Two limit switches watch the underside of a sliding boom, and they need a support on the carriage plate beside it.

The datum is a point on the plate's vertical face; x points into the plate, y along the boom and z up.
- The plate offers M5 threads at y -22, z 14 and 56.
- The switches' backs lie in the plane x = -105, and the switches face outward. Each has two M4 holes 20 apart at z 52; the switches' centres are at y 27 and 63.
- Strikers pass overhead at z 83, and each pushes a plunger down with some 10 to 20 N. Their ramps rise at 30 degrees, so they also push it along y, with up to 12 N.
- Nearer the plate, between x -26 and -56, the boom's lower rail passes overhead at z 78.
- The switches' cables leave downward. The M4 nuts must be reached with a spanner.
- Sixty a year, indoors, with spatter.

The switches stand 105 mm off the plate and face away from it, so the shape is a Z: a foot on the plate, an arm outward and a leg for the switches. I fold it from one 3 mm S235 blank. Two bends are quicker than a weld, and the laser puts every hole where it belongs.

The strip is 70 mm high. The plungers push down, along that height, so the arm is bent on edge. The ramps' 12 N along the boom acts 120 mm off the plate and bends the arm flat by 0.2 mm, and 20 N on the far plunger, 62 mm beside the arm, twists it until that switch sinks 0.16 mm. A plunger is pressed 4 mm, so 3 mm is stiff enough. The top stays 13 mm under the strikers and 8 mm under the boom's rail.

The foot reaches 34 mm to one side, with two 5.5 mm holes 42 apart. The leg runs 85 mm to the other side and has four 4.5 mm holes for the switches. Because foot and leg point opposite ways, the screws in the foot are clear of the switches, and the space behind the leg is open for the nuts.

The model, in CadQuery:

```python
"""Switch bracket."""

import cadquery as cq

SIDES = (-1, 1)
CLEAR = {4: 4.5, 5: 5.5, 6: 6.6, 8: 9, 10: 11, 12: 13.5, 14: 15.5, 16: 17.5}
boom_z = 1610
plate_front = -110
boom_height = 200
switch_holes = (-10, 10)
switch_tip = 35
switch_press = 4
switch_gap = 36
striker_height = 15
boom_switch_x = -215
boom_switch_y = -10
bracket_y, bracket_foot, bracket_leg, bracket_z, bracket_height, switch_sheet = -55, 34, 85, 1412, 70, 3
bracket_holes = [(-22, 14), (-22, 56)]
boom_switch_z = boom_z - boom_height / 2 - striker_height + switch_press - switch_tip
boom_switches = [boom_switch_y + s * switch_gap / 2 for s in SIDES]


def folded_section(outline, inside, outside, thick, height):
    """Sheet folded with an inside radius of one thickness."""
    def corners(spots):
        first, second = [cq.selectors.NearestToPointSelector((x, y, height / 2)) for x, y in spots]
        return first + second

    return (
        cq.Workplane("XY")
        .polyline(outline)
        .close()
        .extrude(height)
        .edges(corners(inside))
        .fillet(thick)
        .edges(corners(outside))
        .fillet(2 * thick)
    )


def drill(origin, spots, diameter, depth):
    """Plain holes, and through threads at their major diameter."""
    return cq.Workplane("YZ", origin=origin).pushPoints(spots).circle(diameter / 2).extrude(-depth)


reach = boom_switch_x - plate_front
outline = [
    (0, -bracket_foot),
    (0, switch_sheet),
    (reach + switch_sheet, switch_sheet),
    (reach + switch_sheet, bracket_leg),
    (reach, bracket_leg),
    (reach, 0),
    (-switch_sheet, 0),
    (-switch_sheet, -bracket_foot),
]
bracket = folded_section(outline, (outline[2], outline[6]), (outline[1], outline[5]), switch_sheet, bracket_height)
bracket = bracket.cut(drill((0, 0, 0), bracket_holes, CLEAR[5], switch_sheet))
bracket = bracket.cut(
    drill(
        (reach + switch_sheet, -bracket_y, boom_switch_z - bracket_z),
        [(y + h, 0) for y in boom_switches for h in switch_holes],
        CLEAR[4],
        switch_sheet,
    )
)

result = bracket
```
